Between the upper 608 bearing of a satellite's reaction wheel and the fixed cover above it, a wave spring (12 mm outside, 8.5 mm inside, 2.8 mm high as fitted) must press on the bearing's inner ring with 30 N. The part that carries the spring slides on a 7.99 mm spindle, inside a 19 mm opening of the turning flywheel, and the cover's flat 16 mm boss lies 5.0 mm above the bearing's face. In launch the rotor pulls upward with 153 N, and this part must stop it after 0.1 mm. Forty-eight are made a year, for use in vacuum.

One turned piece of 303 stainless does both jobs: it is a cup for the spring and a stop for the rotor.

The spring sits 2.2 mm above the bearing in a 12.4 mm cup, which leaves it the 2.8 mm it needs. The cup's rim rises to 4.9 mm, 0.1 mm short of the cover's boss. When launch overcomes the spring, the rim lands on the boss. It has 80 mm² of area, so 153 N presses it with about 2 MPa.

At the bottom a nose 11.5 mm across and 0.8 mm high touches only the inner ring and lifts the wider cup clear of the turning parts. The 16 mm outside leaves 1.5 mm all round in the flywheel's opening. The 8.1 mm bore slides freely on the spindle. The cup's floor is cut with a flat drill, so the spring sits square.

The part in FreeCAD (millimetres):

```python
"""Preload collar."""

import FreeCAD as App
import Part
from FreeCAD import Vector

BEARING_BORE = 8
INNER_SHOULDER_D = 11.5
COLLAR_D = 16
COLLAR_H = 2.2
WAVE_D = 12
WAVE_GAP = 2.8
COLLAR_LIFT = 0.1


def half_section(*points):
    """Half the section of a round piece, from (radius, z)."""
    outline = [Vector(r, 0, z) for r, z in points]
    return Part.Face(Part.makePolygon(outline + outline[:1]))


def make_preload_collar():  # a cup for the spring; its rim meets the cover when launch lifts the rotor
    bore, nose, cup, rim = BEARING_BORE / 2 + 0.05, INNER_SHOULDER_D / 2, WAVE_D / 2 + 0.2, COLLAR_H + WAVE_GAP - COLLAR_LIFT
    section = half_section((bore, 0), (nose, 0), (nose, 0.8), (COLLAR_D / 2, 0.8), (COLLAR_D / 2, rim), (cup, rim), (cup, COLLAR_H), (bore, COLLAR_H))
    return section.revolve(Vector(0, 0, 0), Vector(0, 0, 1), 360)


result = make_preload_collar()
Part.show(result)
```
